Filament enters the hot end of a 3D printer cold and must melt only near the nozzle. This tube joins the cooled part to the heated one and guides the filament. Heights are from the face where it butts on the nozzle.

- Heater block: M7 x 1 thread, from the nozzle up to 5.5 mm; 260 °C.
- Cooling block: plain bore of 7.05 mm, from 10 to 23 mm, with an M3 set screw at 16 mm; about 60 °C.
- Filament: 1.75 mm, in a PTFE liner 4 mm outside and 2 mm inside, which must reach the nozzle and mustn't creep upward.
- Push on the filament: up to 55 N.
- Heat lost through the tube: 15 W at most, from a 40 W heater.
- A drive gear turns above; keep below 25 mm.
- Filament is fed in by hand from above.
- 20,000 a year.

Heat loss picks the material. Stainless 303 conducts about a tenth as well as aluminium, and it turns cleanly on an automatic lathe.

Between thread and cold end the tube is necked to 5.4 mm for 3 mm. With the 4 mm bore that leaves a 0.7 mm wall and 10.3 mm² of metal, which passes at most 16 W/mK x 10.3 mm² x 200 K / 3 mm = 11 W. At the full 7 mm, with 25.9 mm² of metal over the 4.5 mm between the blocks, it would be 18 W, over the limit. The neck is still strong enough: 55 N on it is 5 MPa.

The lower 5.5 mm is threaded M7. The upper 14.5 mm is plain and 7 mm across, for the cooling block's bore and set screw.

The bore stops 1.5 mm short of the top. This lip keeps the liner from creeping up, and the nozzle closes it from below. A 2.2 mm hole through the lip opens in a 4 mm funnel, so the filament finds its way in.

The model, in FreeCAD:

```python
"""Heat tube. From its lower end: M7 thread, neck, and the cold end that the cooling block grips."""

import FreeCAD as App
import Part
from FreeCAD import Vector

LEAD_IN = 0.4
THREAD_LEAD = 0.7
TUBE_D = 7
TUBE_NECK = 5.4
TUBE_L = 23
TUBE_THREAD = 5.5
TUBE_COLD = 14.5
TUBE_LIP = 1.5
TUBE_INLET = 2.2
TUBE_MOUTH = 4
LINER_D = 4
Z = Vector(0, 0, 1)


def turned(profile):
    """Revolves corners (r, z) about z."""
    points = [Vector(u, 0, v) for u, v in profile]
    face = Part.Face(Part.makePolygon(points + points[:1]))
    return face.revolve(Vector(0, 0, 0), Z, 360)


r, neck, cold = TUBE_D / 2, TUBE_NECK / 2, TUBE_L - TUBE_COLD
liner, inlet, mouth = LINER_D / 2, TUBE_INLET / 2, TUBE_MOUTH / 2
tube = turned([
    # outside, upwards
    (liner, 0), (r - THREAD_LEAD, 0), (r, THREAD_LEAD), (r, TUBE_THREAD), (neck, TUBE_THREAD),
    (neck, cold), (r, cold), (r, TUBE_L - LEAD_IN), (r - LEAD_IN, TUBE_L),
    # 90 degree countersink, inlet and liner bore, downwards
    (mouth, TUBE_L), (inlet, TUBE_L - (mouth - inlet)), (inlet, TUBE_L - TUBE_LIP), (liner, TUBE_L - TUBE_LIP),
])

result = tube
Part.show(result)
```
